The head section of a coffin lid slides toward the foot until something stops it against the end wall. That is this part's job. It also covers the lid's end.

Take the lid's top as zero height. The lid's end edge is 22 mm thick and 384 mm long. Beyond it on each side is the end of a side rim: 22 mm thick, 57 mm high, with 5 mm chamfers along its outer edges and a groove in its inner face from 39 to 49 mm down. The side rims run at 13° to the centre line and spread away from this end.

The end wall's outside face lies in the same plane as the lid's end edge, from 22 mm down. Expect a careless push of 200 N. It is the face mourners see first. Yearly need: 150.

To stop the lid, the rim must hang below it. At 57 mm high, like the side rims, it overlaps the end wall by 35 mm and bears flat on it.

A pine strip 8 mm thick is enough. A push on its face goes straight into the wall. A push on the lid itself makes the wall press the strip outward, and then only glue and nails hold it to the lid. 200 N at the middle of the overlap, 17.5 mm below the lid, bends it with 3500 N·mm. Over the lid's 384 mm that is about 0.9 MPa across the grain, where pine breaks at 2 to 3 MPa. The ends are sawn at 13° to carry on the line of the side rims, which makes it 429.5 mm long at the back. The same 5 mm chamfer runs along the front edges and round the top and bottom of the ends.

It is glued and nailed. Twelve 1.3 mm pilot holes keep the thin strip from splitting. Four pairs go into the lid's edge, 13 and 18 mm down. One pair goes into each side rim, 31 and 36 mm down, above the groove, where the wood is whole.

CAD program (OpenSCAD, mm):

```openscad
/* Head end rim. Its back is at y = 0, and its ends run on in line with the side rims.
z = 0 is at its mid-height, so the lid's top is at z = 28.5. */

$fn = 96;

LENGTH = 610;
ANGLE = 13;
WIDTH = 660;  // over the walls; with its handles in or out it enters a standard 762 (30 in) burial vault
WALL_H = 410;
LID_T = 22;
OVERHANG = 3;
RIM_T = 22;
RIM_H = 57;
END_RIM_T = 8;
RIM_CHAMFER = 5;
BRAD_PITCH = 105;
BRAD_Z = 419;
CORNER_BRAD_Z = 401;
BRAD_PAIR = 5;
BRAD_PILOT = 1.3;
HEIGHT = WALL_H + LID_T;
RIM_Z = HEIGHT - RIM_H / 2;
eps = 0.1;

function slope(angle) = tan(angle);

function slant(size, angle) = size / cos(angle);

// From the centre line to the outside of the wall, at a distance from the shoulder.
function outer(run) = WIDTH / 2 - run * slope(ANGLE);

function row(count, pitch) = [for (i = [0 : count - 1]) (i - (count - 1) / 2) * pitch];

function end_rim_length() = 2 * (outer(LENGTH) + OVERHANG + slant(RIM_T, ANGLE));

// Six pairs on an end rim's face: four go into the lid rail and one into each side rim.
function brads() =
    let (pairs = concat(
        [for (x = row(4, BRAD_PITCH)) [x, BRAD_Z]],
        [for (x = row(2, end_rim_length() - RIM_T)) [x, CORNER_BRAD_Z]]
    ))
    [for (p = pairs, drop = [0, BRAD_PAIR]) [p[0], p[1] - RIM_Z - drop]];

// The rim from above, with its front and ends moved in by inset and its back left at y = 0.
module profile(inset = 0) {
    thickness = END_RIM_T - inset;
    back = end_rim_length() / 2 - slant(inset, ANGLE);
    front = back - thickness * slope(ANGLE);
    polygon([[-back, 0], [-front, -thickness], [front, -thickness], [back, 0]]);
}

difference() {
    // chamfered along the front and the ends, top and bottom
    hull() {
        linear_extrude(height = RIM_H - 2 * RIM_CHAMFER, center = true)
            profile();
        linear_extrude(height = RIM_H, center = true)
            profile(RIM_CHAMFER);
    }

    for (p = brads())
        translate([p[0], -END_RIM_T - eps, p[1]])
            rotate([-90, 0, 0])
                cylinder(d = BRAD_PILOT, h = END_RIM_T + 2 * eps);
}
```
